- Turns air at up to 1.0 MPa into 1,963 N on a rod, in a 50 mm bore.
- Datum: the rear bumper's face, with the piston retracted. The front bumper's face is at 47.6, and the stroke is 34.
- The rod is 20 across and ends at 6.1, with a central M8 thread. Air must not leak along that joint.
- Bought rings: a seal for a groove 42 across and 3.4 wide, and a guide band 5 wide and 1.5 thick. The band takes the linkage's side load and should lie as far back as it can.
- The rear cover has a 25 mm pocket reaching 4.5 behind the datum.
- At full stroke the front cover's 29.1 nose stands 1.5 past its bumper, and a 3 mm air hole in the bore wall runs from 45.7 to 48.7.
- 3,000 a year.

The bumpers and the stroke leave 47.6 − 34 = 13.6 mm for the whole piston, so everything nests. It is turned from 6061-T6, with rim, grooves and rod seat in one chucking.

The band groove starts 1 mm from the rear edge and the seal groove follows. The body is 49.5 across, so the band touches the bore and the aluminium doesn't.

A countersunk M8 screw pulls the rod into its seat. Its head and the pocket for a small O-ring under the rod's end would almost meet in the middle. A 24 mm hub, 3 high, moves the head back into the rear cover's pocket and leaves 3 mm of metal between them.

In front, a 30 mm pocket 2.7 deep takes the cover's nose. Only a 40 mm pad, 1.5 high, meets the bumper, which holds the rim back so that most of the air hole stays open.

CAD program (build123d, mm):

```python
"""Piston."""

from build123d import *

BORE = 50
ROD_D = 20
LEVEL_STROKE = 31
RISE_ALLOWANCE = 3  # stroke left once the linkage has closed on the work, so that the work stops the piston
TRAVEL = LEVEL_STROKE + RISE_ALLOWANCE
RUNNING = 0.05  # off the diameter of the guide band
SIDE_PLAY = 0.2  # beside the guide band, in its groove
LEAD_IN = 0.5
EDGE_BREAK = 0.3
BODY_L = 68.6
SCREW_CLEAR = 9
SEAT_LIP = 2  # from the cylinder body's end to the circlip that holds the cover
CIRCLIP_T = 2
COVER_Z = SEAT_LIP + CIRCLIP_T
FLANGE_T = 4
BUMPER_T = 2.5
STOP_Z = COVER_Z + FLANGE_T + BUMPER_T
PIVOT_H = 22  # from the cylinder body's front end to the pin through the rod, with the piston retracted
ROD_L = 83
TONGUE_TIP = 9  # from that pin to the rod's front end
ROD_PIN_Z = ROD_L - TONGUE_TIP
ROD_Z = BODY_L + PIVOT_H - ROD_PIN_Z
PISTON_D = 49.5
PISTON_T = BODY_L - 2 * STOP_Z - TRAVEL
PAD_D = 40  # meets the bumper, and keeps the rim clear of the airway
PAD_H = 1.5
RIM_T = PISTON_T - PAD_H
NOSE_POCKET_D = 30
NOSE_POCKET_DEPTH = 2.7
HUB_D = 24
HUB_H = 3
ROD_SEAT_Z = ROD_Z - STOP_Z
PISTON_LAND = 1
BAND_T = 1.5
BAND_W = 5
BAND_GROOVE_D = BORE - RUNNING - 2 * BAND_T
BAND_GROOVE_W = BAND_W + SIDE_PLAY
BAND_Z = PISTON_LAND
SEAL_GROOVE_D = 42
SEAL_GROOVE_W = 3.4
SEAL_GROOVE_Z = BAND_Z + BAND_GROOVE_W + PISTON_LAND
RING_POCKET_D = 13.2
RING_POCKET_DEPTH = 1.6
SUNK_HEAD_D = 17.92


def disc(d, z=0, bore=0):
    """Sketch of a circle or ring about the z axis."""
    with BuildSketch(Plane.XY.offset(z)) as outline:
        Circle(d / 2)
        if bore:
            Circle(bore / 2, mode=Mode.SUBTRACT)
    return outline.sketch


def rims(piece, d, *places, axis=Axis.Z):
    """The round edges of diameter d at these places along the axis."""
    round_edges = piece.edges().filter_by(GeomType.CIRCLE)
    return [e for e in round_edges if abs(2 * e.radius - d) < 0.001 and any(abs(e.arc_center.dot(axis.direction) - p) < 0.001 for p in places)]


with BuildPart() as piston:
    extrude(disc(PISTON_D), RIM_T)
    extrude(disc(PAD_D, RIM_T), PAD_H)
    extrude(disc(HUB_D), -HUB_H)
    extrude(disc(PISTON_D, SEAL_GROOVE_Z, SEAL_GROOVE_D), SEAL_GROOVE_W, mode=Mode.SUBTRACT)
    extrude(disc(PISTON_D, BAND_Z, BAND_GROOVE_D), BAND_GROOVE_W, mode=Mode.SUBTRACT)
    extrude(disc(NOSE_POCKET_D, PISTON_T), -NOSE_POCKET_DEPTH, mode=Mode.SUBTRACT)
    extrude(disc(ROD_D, ROD_SEAT_Z), PISTON_T, mode=Mode.SUBTRACT)
    extrude(disc(RING_POCKET_D, ROD_SEAT_Z), -RING_POCKET_DEPTH, mode=Mode.SUBTRACT)
    with Locations(Plane((0, 0, -HUB_H), z_dir=(0, 0, -1))):
        CounterSinkHole(SCREW_CLEAR / 2, SUNK_HEAD_D / 2, counter_sink_angle=90)
    chamfer(rims(piston, PISTON_D, 0, RIM_T) + rims(piston, HUB_D, -HUB_H), LEAD_IN)
    chamfer(rims(piston, PAD_D, PISTON_T) + rims(piston, NOSE_POCKET_D, PISTON_T) + rims(piston, ROD_D, PISTON_T - NOSE_POCKET_DEPTH), EDGE_BREAK)

result = piston.part
```
